- The catch behind which a cabinet door's quarter-turn lock draws the door shut. One in each of a machine's two cabinets.
- Datum: the outer face of the cabinet's side wall, and the rim of that wall. The wall is 1.5 mm sheet steel.
- The closed door's face stands 22 mm outside the rim.
- The lock's axis is 48 mm in from the datum face. Its cam is 40 mm long and 18 mm wide, and pulls against a surface 28 mm behind the door's face.
- Load: the squeeze of a foam door seal, and a tug at the door.
- Dusty hall. 300 a year.

The lock's grip fixes where the pulling face lies: 28 − 22 = 6 mm inside the rim. A 3 mm plate set 3 mm below the rim puts it there, and stays clear of the edge that presses on the seal.

The shut cam's tip comes to 48 − 40 = 8 mm from the datum face. The catch reaches to 20 mm, so 12 mm of cam lie behind it. Turned open, the cam's flank is 39 mm in and passes freely.

It is a laser-cut piece of S235, welded by its edge to the inside of the wall. Thin sheet bends if pulled at one spot, so the root is 50 mm long and tapers to 36 mm at the tip. The two free corners have a 5 mm radius, for hands and for the cam. No bending or drilling is needed.

CAD program (build123d, mm):

```python
"""Lock keeper, alike for both cabinets.

x = 0 is the outer face of the side wall. z = 0 is the face that the cam pulls on, 6 mm inside the rim; z points out to the door.
"""

from build123d import *

SHEET = 1.5
KEEPER_T = 3
KEEPER_REACH = 20


def outline(*corners):
    """A flat outline through (x, y) corners; a third number rounds that corner."""
    with BuildSketch() as sketch:
        Polygon(*[c[:2] for c in corners], align=None)
        for x, y, radius in (c for c in corners if len(c) > 2):
            fillet(sketch.vertices().sort_by_distance((x, y, 0))[0], radius)
    return sketch.sketch


with BuildPart() as keeper:
    extrude(outline((SHEET, -25), (KEEPER_REACH, -18, 5), (KEEPER_REACH, 18, 5), (SHEET, 25)), KEEPER_T)

result = keeper.part
```
